- One sheet of a servo motor's stator core, bonded into a stack.
- Needed: 2,200,000 a year.
- Outside: the stack is shrunk into an aluminium housing with a bore of 122.00. When hot the housing lets go, and a 6 mm radial pin, its tip 58.5 from the axis, must hold 30 N m.
- Inside: an eight-pole magnet rotor, 72.5 across, turning at up to 1,500 rpm.
- Winding: twelve coils, each round its own tooth, 28 turns of two 0.9 mm strands, wound in place through the slot mouths. Slot paper is 0.25 thick.
- End insulators locate with six 2.6 mm pegs on a 113 circle, and need some play.

Eight poles at 1,500 rpm make 100 Hz, for which 0.5 mm electrical steel is thin enough. At over two million sheets a year, a progressive die is the only sensible process.

The outside is 122.09, which gives 0.09 of shrink. The bore of 74 leaves a 0.75 mm gap to the rotor.

Teeth are 11 wide. Wider ones would carry more flux but take copper space. Each slot has about 190 mm² for 71 mm² of copper, a fill of 37% that a needle can wind. The mouth is 3 mm, enough for the strands to enter. The yoke is 6.7 mm at its thinnest; with teeth 120 electrical degrees apart it carries up to 0.58 of a tooth's flux, so it needs 6.4.

The six 3 mm holes and the pin's notch, 6.2 wide and 2.6 deep, lie behind teeth, away from the yoke's thinnest places.

The model, in FreeCAD:

```python
"""Stator lamination."""

import math
import FreeCAD as App
import Part
from FreeCAD import Vector

STATOR_D, STATOR_BORE, SHRINK = 122, 74, 0.09
LOCK_NOTCH = (6.2, 2.6)
SHEET_T = 0.5
TEETH, TOOTH_W, SHOE_AT, YOKE_AT = 12, 11, 39.8, 52.5
MOUTH_W, MOUTH_AT, SLOT_R = 3, 38.5, 1
PEG_HOLE, PEG_CIRCLE, PEGS = 3, 113, 6  # stacking holes

ORIGIN, AXIS = Vector(0, 0, 0), Vector(0, 0, 1)


def turned(point, degrees):
    """A point of the XY plane, turned about the origin."""
    c, s = math.cos(math.radians(degrees)), math.sin(math.radians(degrees))
    return (point[0] * c - point[1] * s, point[0] * s + point[1] * c)


def slot_outline():
    """One winding slot about the x axis, from inside the bore."""
    flank = [turned((u, -TOOTH_W / 2), 180 / TEETH) for u in (SHOE_AT, YOKE_AT)]
    half = [(STATOR_BORE / 2 - 2, MOUTH_W / 2), (MOUTH_AT, MOUTH_W / 2), *flank]
    return [*[(x, -y) for x, y in half], (YOKE_AT / math.cos(math.pi / TEETH), 0), *reversed(half)]


def slot_solid():
    points = [Vector(x, y, 0) for x, y in slot_outline()]
    slot = Part.Face(Part.makePolygon(points + points[:1])).extrude(Vector(0, 0, SHEET_T))
    # the two upright edges where the flanks meet the yoke
    corner_x = turned((YOKE_AT, -TOOTH_W / 2), 180 / TEETH)[0]
    corners = [e for e in slot.Edges if abs(e.CenterOfMass.x - corner_x) < 1e-3]
    return slot.makeFillet(SLOT_R, corners)


# The seams of both cylinders lie where the notch and a slot cut them away
disc = Part.makeCylinder((STATOR_D + SHRINK) / 2, SHEET_T).rotated(ORIGIN, AXIS, 90)
bore = Part.makeCylinder(STATOR_BORE / 2, SHEET_T).rotated(ORIGIN, AXIS, 180 / TEETH)

slot = slot_solid()
slots = [slot.rotated(ORIGIN, AXIS, (i + 0.5) * 360 / TEETH) for i in range(TEETH)]

peg = Part.makeCylinder(PEG_HOLE / 2, SHEET_T, Vector(PEG_CIRCLE / 2, 0, 0))
pegs = [peg.rotated(ORIGIN, AXIS, i * 360 / PEGS) for i in range(PEGS)]

notch = Part.makeBox(
    LOCK_NOTCH[0], 2 * LOCK_NOTCH[1], SHEET_T,
    Vector(-LOCK_NOTCH[0] / 2, STATOR_D / 2 - LOCK_NOTCH[1], 0),
)
notch = notch.makeFillet(SLOT_R / 2, [e for e in notch.Edges if abs(e.Length - SHEET_T) < 1e-3])

lamination = disc.cut(bore).cut([*slots, *pegs, notch])

result = lamination
Part.show(result)
```
